A control console on castors has a welded sheet-steel body. This is its front sheet, behind which the servo drives hang. It frames the door and ties the body together.

Datum: underside of the console's floor, on the centre line.
- Side sheets: inner faces 677 mm apart.
- Floor: 3 mm sheet, which butts against this part from behind.
- Desk: its folded lip ends at this sheet's top edge, 742.6 up.
- Equipment panel inside: 600 wide, from 170 to 710 up. All of it must be reachable from the front.
- The door's pivot lugs, 5 mm thick, are welded behind the opening's lower and upper edges.
- Seams are ground flush and coated. 20 a year.

This part is mostly a hole. It is laser cut from 1.5 mm DC01, like the sides and the desk, so the long welds to them join equal thicknesses. The sheet needs no folds.

The outline, 677 x 742.6 mm, fits between the side sheets and under the desk's lip. The opening is 626 wide and runs from 30 to 712 up. That is 13 mm wider than the equipment panel on each side, and 2 mm above its top, so every fixing can be reached straight on.

What remains is a frame 25.5 mm wide at the sides and about 30 at top and bottom. Such strips are limp by themselves. They get their stiffness from the sides, floor and desk they are welded to, so the sheet should be tacked all round before any seam is run. The strips above and below leave room for the pivot lugs.

CAD program (build123d, mm):

```python
"""Console front, drawn lying flat: y runs up from the floor's underside, and z runs inward from the outer face."""

import math
from build123d import *

CON_W = 680
CON_H = 911
CON_T = 1.5
SLOPE_RUN = 205
SLOPE = 30
NOSE_H = 50
DESK_Z = CON_H - SLOPE_RUN * math.tan(math.radians(SLOPE))
CON_IN = CON_W - 2 * CON_T
OPENING_W = 626
OPENING_Z0 = 30
OPENING_Z1 = 712


def block(x0, x1, y0, y1, z0, z1, mode=Mode.ADD):
    with Locations(((x0 + x1) / 2, (y0 + y1) / 2, (z0 + z1) / 2)):
        Box(abs(x1 - x0), abs(y1 - y0), abs(z1 - z0), mode=mode)


with BuildPart() as front:
    block(-CON_IN / 2, CON_IN / 2, 0, DESK_Z - NOSE_H, 0, CON_T)
    block(-OPENING_W / 2, OPENING_W / 2, OPENING_Z0, OPENING_Z1, 0, CON_T, Mode.SUBTRACT)

result = front.part
```
